A sealed drive for a diving suit has a planetary stage. This part is its fixed outer gear.

- Three planets run inside it: 48 teeth, module 0.6, 20° pressure angle, profile shift -0.35, 7 mm wide. Their centres lie 18 mm from the drive's axis.
- It sits in an aluminium housing with a 72 mm bore, 15.5 mm deep, against a shoulder that is open to 67 mm. From that shoulder (the datum) the planets reach from 0.5 to 7.5 mm.
- It must neither turn nor creep under 18 N m, in both directions.
- It runs greased and dry of sea water.
- 80 a year.

The planets fix the tooth count: (18 + 14.4) × 2 / 0.6 = 108. At peak the three planets share 18 N m / 32.4 mm = 556 N, or 185 N each. On a 7 mm face of module 0.6 that is 44 MPa before the form factor, which 42CrMo4 bears without hardening after cutting.

The ring is turned from tube and its teeth are broached, since an open bore lets the broach pass straight through. It is 8 mm wide, so it covers the planets by 0.5 mm at each end. Tooth tips and roots clear the planets by about 0.27 and 0.15 mm.

The rim measures 72.09 mm for a press fit in the 72 mm bore. A straight knurl bites into the softer aluminium and takes the 500 N at the rim. The edge that enters first has a 0.5 mm chamfer. Behind the tooth roots 3.1 mm of steel remains.

CAD program (CadQuery, mm):

```python
"""Ring gear. Its rim has a straight knurl that bites into the housing; drawn smooth. The face at z = 0 lies on the housing's shoulder, and the planets run below it, from z = -0.5 to -7.5"""

import math
import cadquery as cq

EDGE = 0.5  # lead-in chamfer
MODULE, PRESSURE_ANGLE, SHIFT, BACKLASH = 0.6, 20, 0.35, 0.03
SUN_TEETH = 12
PLANET_TEETH = 48
RING_TEETH = SUN_TEETH + 2 * PLANET_TEETH
RING_W = 8
RING_D = 72
RING_TIGHT = 0.09


def polar(r, angle):
    return r * math.cos(math.radians(angle)), r * math.sin(math.radians(angle))


def tooth_flank(teeth, shift, thinner, radii):
    """Half the angle that an involute tooth takes up at each radius."""
    alpha, pitch_r = math.radians(PRESSURE_ANGLE), MODULE * teeth / 2
    involute = lambda a: math.tan(a) - a
    half = (MODULE * (math.pi / 2 + 2 * shift * math.tan(alpha)) - thinner) / 2 / pitch_r + involute(alpha)
    return [(r, math.degrees(half - involute(math.acos(min(1, pitch_r * math.cos(alpha) / r))))) for r in radii]


def gear_radii(teeth, shift):
    return MODULE * (teeth / 2 + shift - 1.25), MODULE * (teeth / 2 + shift + 1)


def ring_gear_corners():
    """The gaps of the ring, with a tooth of the ring on +x. The broach has involute flanks; they are drawn straight, up to 0.02 off"""
    root, tip = gear_radii(RING_TEETH, -SHIFT)
    flank = tooth_flank(RING_TEETH, -SHIFT, -1.5 * BACKLASH, (root + 0.45 * MODULE, tip + 0.25 * MODULE))
    return [polar(r, (k + 0.5) * 360 / RING_TEETH + side * a) for k in range(RING_TEETH) for side in (-1, 1) for r, a in flank[::-side]]


result = (
    cq.Workplane("XY")
    .circle((RING_D + RING_TIGHT) / 2)
    .extrude(-RING_W)
    .faces(">Z")
    .edges("%CIRCLE")
    .chamfer(EDGE)
    .cut(cq.Workplane("XY").polyline(ring_gear_corners()).close().extrude(-RING_W))
)
```
